Bottom half of a 128 g toy quadcopter's airframe; 100,000 a year. Datum: the aircraft's middle, on the seam with the upper half; the nose points to −y.

- Drives drop in at rotor axes (±76.5, ±76.5). Each deck seats 1.2 mm down; a 16 mm wheel reaches 13.5 mm down. The motor axis lies 9.45 mm inboard, 34° from x; its 1 mm shaft ends 14.7 mm down.
- Upper half: 1.7 × 6 mm screws from below, 16.9 mm inboard and 4.2 mm either side of that line, and on each arm (39° from x) 70.5 mm inboard, 1 mm off its line toward nose or tail.
- Flight board: underside 2.9 mm down, holes (±13.2, −10.2) and (±13.2, 28.7).
- Video module: holes (±9.6, −22), underside 2.7 mm down.
- Light strips: 40 mm inboard, 0.6 mm off, underside 0.2 mm down, screws 25.2 mm apart.
- Light lenses: underside 2.5 mm above the seam, held up from below.
- Battery cradle: screws at (±20.4, ±24.6).
- Battery door: 1.6 mm hinge peg at (15.6, 34.9).
- Battery plug: 10.2 mm wide and 5.2 mm high, enters through the middle of the tail, its top 2.9 mm down.
- Camera's flat cable: rises through the belly at (0, −18.85).
- Leg pegs, 2.8 × 3 mm: 21.5 and 60.2 mm inboard, 0.5 mm off.
- Guard bosses, 3.1 mm: 11.4 mm outboard, 48° from x, reaching 2.6 mm down; a 1.4 × 5 mm screw from below holds each.

Lift is 0.5 N a rotor.

The shell must place four drives, the boards and the undercarriage from one piece, so I mould it in ABS with every seat built in. The loads are small; the wall is 1.1 mm.

Each drive hangs in an egg-shaped cup 15.3 mm deep, which leaves just over 0.5 mm round the wheel. A 2.4 mm hole in its floor lets the motor's shaft end run free. A dowel between the two screw columns locates the drive.

The arms are 4.8 mm deep and the belly 9.3 mm, which gives the board posts their height. The heads of the upper half's screws sink into 3.5 mm wells from below, so none shows from above. A tongue 0.8 mm high round the rim locates the upper half.

Notched ribs across the arms carry the motor wires. Slots in the belly let air past the boards. Leg sockets and screw wells are cored straight from below, so the tool needs no slide.

CAD program (CadQuery, mm):

```python
"""Lower shell.

The nose points to -y. Places on an arm are (u, v) from its rotor axis: u outward along the arm, v toward the nose on a
front arm and toward the tail on a rear one.
"""

import math
import cadquery as cq

ROTOR_XY = 76.5  # rotor axes from the middle, both ways
ARM_ANGLE = 39  # arm from x
DRIVE_ANGLE = 34  # line from motor to rotor, from x
GUARD_ANGLE = 48  # middle spoke from x
ARMS = {"front left": (1, -1), "front right": (-1, -1), "rear right": (-1, 1), "rear left": (1, 1)}
WALL = 1.1
RIB = 1.1
DRAFT, FINE_DRAFT = 1.0, 0.6  # on ribs, bosses, posts and screw wells; in pilot holes
SEAM_GROOVE = 0.25
LIP_H = 0.8
LIP_INSET = 0.58
EDGE_R = 0.4
ARM_TOP, ARM_DEPTH = 5.0, 4.8
BELLY_DEPTH = 9.3
LOWER_LEAN = 1.5
NOSE_Y = 33.5  # nose and tail from the middle
ARM_OUTLINE = [(-81, -9.1, 0.8), (-9.5, -6.7, 14), (2, -12, 7), (14.6, -0.6, 2.2), (11.4, 5.6, 14), (6.4, 10.9, 3.5), (-14, 8.6, 30),
               (-72.6, 9.1), (-73.9, 10.3), (-81, 10.5, 0.8)]  # u, v, corner radius
STEP_OUTLINE = [(-72.6, -12.4), (-63.4, 2.8), (-66.8, 13), (20, 13), (20, -15)]  # where the arm lies lower than the centre
FACET_WAYS, FACET_FROM, FACET_FALL = (-48, 35), 3.2, 12  # the two slopes on a pod's tip
WINDOW_LIP = 1.6
CUP_R, CUP_END_R, CUP_DEPTH, CUP_EDGE_R, CUP_DRAFT = 9.65, 5.6, 15.3, 1.5, 0.85
CUP_HOLE_D = 2.4  # the end of the motor's shaft runs free in it
PIPS = {"clockwise": 1, "anticlockwise": 2}  # pips under each blade and under its pod tell the hands apart
PIP_D, PIP_H, CUP_PIP_U, CUP_PIP_PITCH = 1.2, 0.3, 4, 3
PILOT_D = 1.2
CLEAR_D = 1.9
HEAD_BORE_D = 3.5
SMALL_PILOT_D = 1.1
SMALL_CLEAR_D = 1.6
BOARD_SCREW_L = 4
BOSS_D, COLUMN_D = 3.5, 5.7
SCREW_SEAT_Z = -2.4  # under the heads of the shell screws
ROOT_SCREW = (-70.5, 1)
SPIGOT = 1.0  # the root boss enters its column by this much
ARM_RIBS_U, ARM_RIB_TOP = (-33, -41, -49), -0.9
WIRE_V, WIRE_Z, WIRE_NOTCH = -5, -2.1, 2.0
VENT_W, NOSE_VENT_Y, NOSE_VENT_L, NOSE_VENT_PITCH = 1.4, -29.3, 4.4, 3
SIDE_VENT_X, SIDE_VENT_Y, SIDE_VENT_L, SIDE_VENT_PITCH = 16.1, 3, 6, 8
MODULE = 0.3
PINION_TEETH = 11
GEAR_TEETH = 52
CENTRES = MODULE * (PINION_TEETH + GEAR_TEETH) / 2
DECK_T = 1.2
EAR_U = -16.9
EAR_V = 4.2
DOWEL_D = 1.4
SPOKE_ANGLE = 51
ROOT_W = 2.6
ROOT_PLAY = 0.1
KEEL_R, KEEL_D, KEEL_Z = 11.4, 3.1, -2.6  # a boss under the root takes the guard's screw from below
GUARD_SEAT_R, GUARD_SEAT_D, GUARD_SEAT_Z = 10.6, 4.8, -3.8  # the pad under that screw's head
LEG_V = 0.5
LEG_PEGS_U = (-60.2, -21.5)
PEG_U = 2.8
PEG_V = 3.0
PEG_PLAY = 0.06
SOCKET_TOP = -1.6
LENS_Z, LENS_T = ARM_TOP - WINDOW_LIP, 0.9
LENS_POSTS_V = (4.6, -3.3, 4.6)  # a post on each of the arm's ribs holds the lens up
STRIP_U = -40
STRIP_V = 0.6
STRIP_Z = -0.2
STRIP_T = 0.8
STRIP_SCREW_X = 12.6
BOARD_T = 1.0
BOARD_TOP = -1.9
BOARD_HOLES = [(x, y) for y in (-10.2, 28.7) for x in (-13.2, 13.2)]
XT_PLUG_W = 10.2
WIFI_T = 0.8
WIFI_Y = -22
WIFI_SCREW_X = 9.6
CRADLE_SCREW = (20.4, 24.6)
CRADLE_BOSS_TOP = -3.8
HINGE = (15.6, 34.9)
HINGE_HOLE_D = 1.8
CAMERA_FACE_Y = -26
BARREL_SEAT = 1.15
BARREL_L = 4
SENSOR_W = 8
SENSOR_T = 2.4
SENSOR_Y = CAMERA_FACE_Y + BARREL_SEAT + BARREL_L + SENSOR_T
FLEX_Y = SENSOR_Y - 0.4


def tan(degrees):
    return math.tan(math.radians(degrees))


def polar(r, degrees):
    return r * math.cos(math.radians(degrees)), r * math.sin(math.radians(degrees))


def outline(corners, z, inset=0.0):
    """A closed wire at height z through corners (x, y, radius), moved inward by inset."""
    points = [cq.Vector(c[0], c[1], z) for c in corners]
    sense = math.copysign(1, sum(a.x * b.y - b.x * a.y for a, b in zip(points, points[1:] + points[:1])))
    bends = []
    for k, point in enumerate(points):
        a, b = (point - points[k - 1]).normalized(), (points[(k + 1) % len(points)] - point).normalized()
        turn = math.atan2(a.cross(b).z, a.dot(b)) * sense
        point = point + cq.Vector(0, 0, sense).cross(a + b) * (inset / (1 + a.dot(b)))
        r = max(corners[k][2] - math.copysign(1, turn) * inset, 0.2) if len(corners[k]) > 2 else 0
        reach = r * math.tan(abs(turn) / 2)
        bends.append((point - a * reach, point + (b - a).normalized() * (r / math.cos(turn / 2) - r), point + b * reach) if r else (point,))
    edges = []
    for bend, following in zip(bends, bends[1:] + bends[:1]):
        edges += [cq.Edge.makeThreePointArc(*bend)] if len(bend) > 1 else []
        edges.append(cq.Edge.makeLine(bend[-1], following[0]))
    return cq.Wire.assembleEdges(edges)


def prism(corners, *levels):
    """A solid on that outline through levels (z, inset)."""
    return cq.Solid.makeLoft([outline(corners, *level) for level in levels], True)


def drafted(corners, root, end, draft=DRAFT, inset=0.0):
    """A rib or pocket that has the outline at its end, and grows toward its root."""
    return prism(corners, (root, inset - abs(end - root) * tan(draft)), (end, inset))


def pin(at, d, root, end, draft=DRAFT):
    """A boss or cored hole that is d across at its end, and grows toward its root."""
    height, base, way = abs(end - root), cq.Vector(*at, root), cq.Vector(0, 0, end - root)
    if draft:
        return cq.Solid.makeCone(d / 2 + height * tan(draft), d / 2, height, base, way)
    return cq.Solid.makeCylinder(d / 2, height, base, way)


def oblong(x0, x1, y0, y1, *radius):
    return [(x0, y0, *radius), (x1, y0, *radius), (x1, y1, *radius), (x0, y1, *radius)]


def pear(r, end_r, z):
    """The outline round a circle on the rotor axis and a smaller one on the motor axis."""
    touch = math.degrees(math.acos((end_r - r) / CENTRES))
    big = [polar(r, a) for a in (-touch, 0, touch)]
    small = [(x - CENTRES, y) for x, y in (polar(end_r, a) for a in (touch, 180, -touch))]
    return (
        cq.Workplane("XY", origin=(0, 0, z))
        .moveTo(*big[0])
        .threePointArc(big[1], big[2])
        .lineTo(*small[0])
        .threePointArc(small[1], small[2])
        .close()
        .val()
    )


ON_ARM, ON_DRIVE, ON_GUARD = (cq.Location((ROTOR_XY, ROTOR_XY, 0), (0, 0, 1), a) for a in (ARM_ANGLE, DRIVE_ANGLE, GUARD_ANGLE))
EARS = [(EAR_U, -EAR_V), (EAR_U, EAR_V)]
STRIP_SCREWS = [(STRIP_U + x, STRIP_V) for x in (-STRIP_SCREW_X, STRIP_SCREW_X)]
WIFI_SCREWS = [(x, WIFI_Y) for x in (-WIFI_SCREW_X, WIFI_SCREW_X)]
CRADLE_SCREWS = [(sx * CRADLE_SCREW[0], sy * CRADLE_SCREW[1]) for sx, sy in ARMS.values()]


def pole_row(poles, pitch):
    return [((k - (poles - 1) / 2) * pitch, 0) for k in range(poles)]


def fourfold(frame, *solids):
    """Features of the rear left arm, mirrored onto all four."""
    left = [s.moved(frame) for s in solids]
    rear = left + [s.mirror("YZ") for s in left]
    return cq.Workplane("XY").newObject(rear + [s.mirror("XZ") for s in rear])


def frame_outline():
    quarter = [(*(ON_ARM * cq.Location((u, v, 0))).toTuple()[0][:2], *r) for u, v, *r in ARM_OUTLINE]
    rear = quarter + [(0, NOSE_Y)] + [(-x, y, *r) for x, y, *r in quarter[::-1]]
    return rear + [(-x, -y, *r) for x, y, *r in rear]


def layer(bottom, top):
    """All that lies between two heights."""
    return cq.Workplane("XY", origin=(0, 0, bottom)).box(300, 300, top - bottom, centered=(True, True, False))


def half_body(arm_height, centre_height, lean, depth):
    """One half of the airframe above the seam; with a depth, the surface that far under its skin."""
    top = centre_height + 1
    foot = [(-1, depth - tan(lean))] if depth else [(0, SEAM_GROOVE), (SEAM_GROOVE, SEAM_GROOVE * tan(lean))]
    block = cq.Workplane(obj=prism(frame_outline(), *foot, (top, depth + top * tan(lean))))
    step = prism(STEP_OUTLINE, (0, arm_height * tan(lean) - depth), (top, (arm_height - top) * tan(lean) - depth))
    centre = block.intersect(layer(arm_height / 2, centre_height - depth)).cut(fourfold(ON_ARM, step))
    body = block.intersect(layer(-2, arm_height - depth))
    if not depth:
        centre = centre.faces(">Z").edges().fillet(EDGE_R)
        body = body.faces(">Z").edges().fillet(EDGE_R)
    for way in FACET_WAYS:
        slope = (
            cq.Workplane("XY")
            .box(16, 36, 6, centered=False)
            .translate((-1, -18, 0))
            .rotate((0, 0, 0), (0, 1, 0), FACET_FALL)
            .translate((FACET_FROM, 0, arm_height - depth))
            .rotate((0, 0, 0), (0, 0, 1), way)
        )
        body = body.cut(fourfold(ON_ARM, slope.val()))
    return body.union(centre)


def lower_body(depth=0.0):
    grow = (CUP_DEPTH - DECK_T) * tan(CUP_DRAFT)
    r, end_r = CUP_R - depth, CUP_END_R - depth
    cup = cq.Solid.makeLoft([pear(r, end_r, depth - CUP_DEPTH), pear(r + grow, end_r + grow, -DECK_T)], True)
    cup = cq.Workplane(obj=cup).faces("<Z").edges().fillet(CUP_EDGE_R - depth)
    return half_body(ARM_DEPTH, BELLY_DEPTH, LOWER_LEAN, depth).mirror("XY").union(fourfold(ON_DRIVE, cup.val()))


def guard_slot(root, end):
    """The fan-shaped slot across a pod's nose."""
    apex, (x, y) = -(ROOT_W / 2 + ROOT_PLAY) / math.sin(math.radians(SPOKE_ANGLE)), polar(20, SPOKE_ANGLE)
    return drafted([(apex, 0), (apex + x, -y), (18, -y), (18, y), (apex + x, y)], root, end, 3)


def lower_bores():
    """What is cored from below: screw wells, leg sockets, the cradle's pilot holes and the battery socket's window."""
    wells = fourfold(ON_DRIVE, *(pin(ear, HEAD_BORE_D, -ARM_DEPTH - 0.2, SCREW_SEAT_Z) for ear in EARS))
    wells = wells.add(fourfold(ON_ARM, pin(ROOT_SCREW, HEAD_BORE_D, -BELLY_DEPTH - 0.2, SCREW_SEAT_Z)))
    x, y = PEG_U / 2 + PEG_PLAY, PEG_V / 2 + PEG_PLAY
    socket = prism(oblong(-x, x, -y, y), (-ARM_DEPTH - 0.1, -0.4), (0.4 - ARM_DEPTH, -0.03), (SOCKET_TOP, 0))
    sockets = fourfold(ON_ARM, *(socket.translate(cq.Vector(u, LEG_V, 0)) for u in LEG_PEGS_U))
    half = XT_PLUG_W / 2 + 0.2
    window = drafted(oblong(-half, half, NOSE_Y - WALL - 0.4, NOSE_Y + 1.5), -BELLY_DEPTH - 0.2, BOARD_TOP - BOARD_T + 0.2)
    pilots = [pin(at, PILOT_D, -BELLY_DEPTH - 0.2, CRADLE_BOSS_TOP + 0.2, FINE_DRAFT) for at in CRADLE_SCREWS]
    return wells.add(sockets).add(window).add(pilots)


def keel_notches():
    """The guards' keels slide into these."""
    half = KEEL_D / 2 + ROOT_PLAY
    return fourfold(ON_GUARD, drafted(oblong(KEEL_R - half, KEEL_R + 5, -half, half, half - 0.1), 1, KEEL_Z))


def cup_pips():
    pips = {hand: [pin((CUP_PIP_U, v), PIP_D, 0.1 - CUP_DEPTH, -CUP_DEPTH - PIP_H, 10).moved(ON_DRIVE) for v, _ in pole_row(n, CUP_PIP_PITCH)]
            for hand, n in PIPS.items()}
    rear = pips["anticlockwise"] + [pip.mirror("YZ") for pip in pips["clockwise"]]
    return rear + [pip.rotate(cq.Vector(0, 0, 0), cq.Vector(0, 0, 1), 180) for pip in rear]


floor, belly = WALL / 2 - ARM_DEPTH, WALL / 2 - BELLY_DEPTH
socket_u, socket_v = PEG_U / 2 + PEG_PLAY + RIB, PEG_V / 2 + PEG_PLAY + RIB
posts = [(at, BOARD_TOP - BOARD_T) for at in BOARD_HOLES] + [(at, BOARD_TOP - WIFI_T) for at in WIFI_SCREWS]
fittings = (
    cq.Workplane("XY")
    .union(fourfold(ON_DRIVE, *(pin(ear, COLUMN_D, floor, -DECK_T) for ear in EARS)))
    .union(fourfold(ON_DRIVE, drafted(oblong(EAR_U - 1.9, EAR_U + 1.9, -EAR_V - 5, -EAR_V), floor, -DECK_T - 0.3)))
    .union(fourfold(ON_ARM, pin(ROOT_SCREW, COLUMN_D + 0.3, belly, 0)))
    .union(fourfold(ON_ARM, *(drafted(oblong(u - socket_u, u + socket_u, LEG_V - socket_v, LEG_V + socket_v, 1), floor, SOCKET_TOP) for u in LEG_PEGS_U)))
    .union(fourfold(ON_ARM, *(pin(at, BOSS_D, floor, STRIP_Z) for at in STRIP_SCREWS)))
    .union(fourfold(ON_DRIVE, drafted(oblong(EAR_U - 0.9, EAR_U + 0.9, -EAR_V, EAR_V), floor, -DECK_T), pin((EAR_U, 0), DOWEL_D, -DECK_T, -0.3, 0),
                    pin((EAR_U, 0), DOWEL_D - 0.4, -0.3, 0.1, 26)))
)
for u in ARM_RIBS_U:
    rib = drafted(oblong(u - RIB / 2, u + RIB / 2, -10, 10), floor, ARM_RIB_TOP)
    notch = drafted(oblong(u - 1, u + 1, WIRE_V - WIRE_NOTCH / 2, WIRE_V + WIRE_NOTCH / 2), 0, WIRE_Z - 0.6)
    fittings = fittings.union(fourfold(ON_ARM, rib.cut(notch)))
bosses = [pin(at, BOSS_D, belly, top) for at, top in posts] + [pin(at, BOSS_D, belly, CRADLE_BOSS_TOP) for at in CRADLE_SCREWS]
fittings = (
    fittings
    .union(fourfold(ON_DRIVE, drafted(oblong(CUP_R - 0.5, 14, -RIB / 2, RIB / 2), floor, -DECK_T)))  # ledge for the carrier's tongue
    .union(cq.Workplane("XY").newObject(bosses))
    .intersect(lower_body(WALL / 2))
    .union(fourfold(ON_ARM, *(pin((u, v), RIB - 0.15, ARM_RIB_TOP, LENS_Z - LENS_T) for u, v in zip(ARM_RIBS_U, LENS_POSTS_V))))
)

lip = cq.Workplane(obj=drafted(frame_outline(), 0, LIP_H, inset=LIP_INSET + 0.02)).cut(fourfold(ON_GUARD, guard_slot(LIP_H + 1, -1)))
post_pilots = [pin(at, SMALL_PILOT_D - 0.05, 0, BOARD_TOP - BOARD_SCREW_L - 0.7, FINE_DRAFT) for at, _ in posts]
belly_openings = (
    cq.Workplane("XY", origin=(0, 0, -BELLY_DEPTH))
    .pushPoints([(0, FLEX_Y)])
    .slot2D(SENSOR_W + 1, 2)  # for the camera's flat cable
    .pushPoints([HINGE])
    .circle(HINGE_HOLE_D / 2)
    .pushPoints([(x, NOSE_VENT_Y) for x, _ in pole_row(5, NOSE_VENT_PITCH)])
    .slot2D(NOSE_VENT_L, VENT_W, 90)
    .pushPoints([(x, SIDE_VENT_Y + y) for x in (-SIDE_VENT_X, SIDE_VENT_X) for y, _ in pole_row(3, SIDE_VENT_PITCH)])
    .slot2D(SIDE_VENT_L, VENT_W, 90)
    .extrude(WALL)
)
shell = (
    lower_body()
    .union(lip)
    .union(fourfold(ON_GUARD, pin((GUARD_SEAT_R, 0), GUARD_SEAT_D, KEEL_Z + 0.6, GUARD_SEAT_Z)).add(cup_pips()))
    .cut(lower_body(WALL))
    .union(fittings)
    .cut(lower_bores().add(keel_notches()))
    .cut(fourfold(ON_GUARD, pin((KEEL_R, 0), SMALL_CLEAR_D, GUARD_SEAT_Z, 0, 0)))
    .cut(fourfold(ON_DRIVE, pin((-CENTRES, 0), CUP_HOLE_D, -CUP_DEPTH, 2 * WALL - CUP_DEPTH, 0)))
    .cut(fourfold(ON_DRIVE, *(pin(ear, CLEAR_D, SCREW_SEAT_Z, 0, 0) for ear in EARS)))
    .cut(fourfold(ON_ARM, pin(ROOT_SCREW, CLEAR_D, SCREW_SEAT_Z, 0, 0), pin(ROOT_SCREW, BOSS_D + 0.2, 0.5, -SPIGOT, 3)))
    .cut(fourfold(ON_ARM, *(pin(at, SMALL_PILOT_D - 0.05, 0, STRIP_Z + STRIP_T - BOARD_SCREW_L - 0.6, FINE_DRAFT) for at in STRIP_SCREWS)))
    .cut(cq.Workplane("XY").newObject(post_pilots))
    .cut(belly_openings)
)

result = shell
```
